- Takes the turning output of a robot's base drive out to the wall of the cast link that stands round it.
- Datum: the drive's output face and axis; distances run back from that face.
- Output: rim 106 mm across, sixteen M4 on a 92 mm circle, a 3 mm dowel at 101.25 degrees. Its middle, 80 mm across, stays open for a circuit board and the arm's cable.
- The fixed drive inside is 143 mm across; its screw heads reach to 3 mm.
- Link: bore 162 mm, shoulder at 31.5 mm, throat of 151.4 mm ahead of it. Twelve radial M5 screws at 38.5 mm, from 15 degrees.
- The link's cast wall passes about 0.7 mm from the point at 74.5 mm radius, level with the datum, and may lie 1.5 mm nearer.
- End stop: a lug, 8 degrees wide, centred at 270 degrees, radius 71.6 to 80.4 mm, from 45 to 48.5 mm. It stands on a ring of the same radii, whose face is at 48.5 mm and which gives by up to 7 degrees on a rubber buffer. Contact must come at 172 degrees each way.
- 320 N m, 230 N m of tilt, and a rare blow of 7 kN on the stop.
- 300 a year.

The output is small and the link's wall is outside the fixed drive, so the part is a bell that reaches back over the drive. I turn it from 7075-T6, because the stop loads it hard.

A 5 mm web takes the M4 screws, and a 106 mm recess centres it on the output. The bell clears the drive by 1 mm round it and 0.8 mm over the screw heads. Its wall is 2 mm up to the shoulder and 8.5 mm behind it, where the radial M5 threads need length; each carries 320 / 0.081 / 12 = 330 N.

The top corner has a 2 mm bevel, so that a full casting can't rest on it.

Two contacts 344 degrees apart and a stop lug of 8 leave 8 degrees for this part's lug, at 90 degrees. It is 3.5 mm high, which ends 0.5 mm short of the ring, and overlaps the other by 7.9 × 3 mm. The 7 kN blow gives 295 MPa on that flank, which 7075-T6 bears, and 77 MPa of shear at the root.

The part in FreeCAD (millimetres):

```python
"""Coupling 32. Carries the drive's output out to the wall of the link round it.

z = 0 lies at the radial screws, 38.5 mm behind the output face, and z runs forward, toward that face.
"""

import math
import FreeCAD as App
import Part
from FreeCAD import Vector

TRAVEL = {1: 170, 2: 120, 3: 170, 4: 120, 5: 170, 6: 120, 7: 175}  # each way
SLIP = 0.08
LEAD_IN, EDGE = 0.5, 0.3
CLEARANCE = {2: 2.4, 2.5: 2.9, 3: 3.4, 4: 4.5, 5: 5.5, 6: 6.4, 8: 8.4}
DOWEL = 3
ROLLER_SHOULDER = 3

roller_bore, roller_w, roller_z, plate = 100, 13, 11, 6.5
output_z = 38.5
out_pcd, out_m, out_n = 92, 4, 16
web, web_bore = 5, 80
housing_d, link_m = 143, 5
coupling_d, radial_m = 162, 5

roller_top = roller_z + roller_w
plate_top = roller_top + plate
heads_top = plate_top + link_m
sensor_d = roller_bore + 2 * ROLLER_SHOULDER

RADIAL_N = 12
RADIAL_Z = 0
COUPLING_Z, COUPLING_SHOULDER, COUPLING_WALL = -6, 7, 2
COUPLING_BEVEL = 2  # on the top corner, over which the link's cast wall leans
STOP_OVERRUN = 2
LUG_ANGLE = 180 - TRAVEL[1] - STOP_OVERRUN
LUG_HEIGHT = 3.5
STOP_LUG_AT = 270
ORIGIN, AXIS_Z = Vector(0, 0, 0), Vector(0, 0, 1)


def polar(r, angle, z=0):
    return Vector(r * math.cos(math.radians(angle)), r * math.sin(math.radians(angle)), z)


def bevelled(profile):
    """The corners (r, z) of a profile; a third number is a chamfer at that corner."""
    corners = []
    for before, here, after in zip([profile[-1], *profile], profile, [*profile[1:], profile[0]]):
        if len(here) == 2:
            corners.append(here)
            continue
        for other in (before, after):
            share = here[2] / math.hypot(other[0] - here[0], other[1] - here[1])
            corners.append(tuple(a + share * (b - a) for a, b in zip(here[:2], other[:2])))
    return corners


def section(profile):
    """The half section of a round piece, to be revolved about z."""
    points = [Vector(r, 0, z) for r, z in bevelled(profile)]
    return Part.Face(Part.makePolygon(points + points[:1]))


def ring(bore, d, z0, z1):
    return [(bore / 2, z0), (d / 2, z0), (d / 2, z1), (bore / 2, z1)]


def sector(profile, middle, angle):
    piece = section(profile).revolve(ORIGIN, AXIS_Z, angle)
    return piece.rotated(ORIGIN, AXIS_Z, middle - angle / 2)


seat, wall = (coupling_d - SLIP) / 2, housing_d / 2 + 1 + COUPLING_WALL
coupling_profile = [
    (seat, COUPLING_Z),
    (seat, COUPLING_SHOULDER, LEAD_IN),
    (wall, COUPLING_SHOULDER),
    (wall, heads_top + 3, COUPLING_BEVEL),
    (sensor_d / 2 + 2, output_z + web),
    (web_bore / 2, output_z + web, EDGE),
    (web_bore / 2, output_z),
    (sensor_d / 2, output_z),
    (sensor_d / 2, heads_top + 0.8, EDGE),
    (housing_d / 2 + 1, heads_top + 0.8),
    (housing_d / 2 + 1, COUPLING_Z),
]

coupling = section(coupling_profile).revolve(ORIGIN, AXIS_Z, 360)
lug = sector(ring(housing_d + 2, coupling_d - SLIP, COUPLING_Z - LUG_HEIGHT, COUPLING_Z), STOP_LUG_AT - 180, LUG_ANGLE)
coupling = coupling.fuse(lug).removeSplitter()

# What the coupling needs to be screwed and pinned to the drive's output.
holes = [Part.makeCylinder(CLEARANCE[out_m] / 2, web, polar(out_pcd / 2, k * 360 / out_n, output_z)) for k in range(out_n)]
holes.append(Part.makeCylinder((DOWEL + 0.1) / 2, web, polar(out_pcd / 2, 90 + 180 / out_n, output_z)))

radial_depth = (coupling_d - housing_d) / 2 - 0.5
for k in range(RADIAL_N):
    angle = 180 / RADIAL_N + k * 360 / RADIAL_N
    holes.append(Part.makeCylinder(radial_m / 2, radial_depth, polar(coupling_d / 2, angle, RADIAL_Z), polar(-1, angle)))

result = coupling.cut(holes).removeSplitter()
Part.show(result)
```
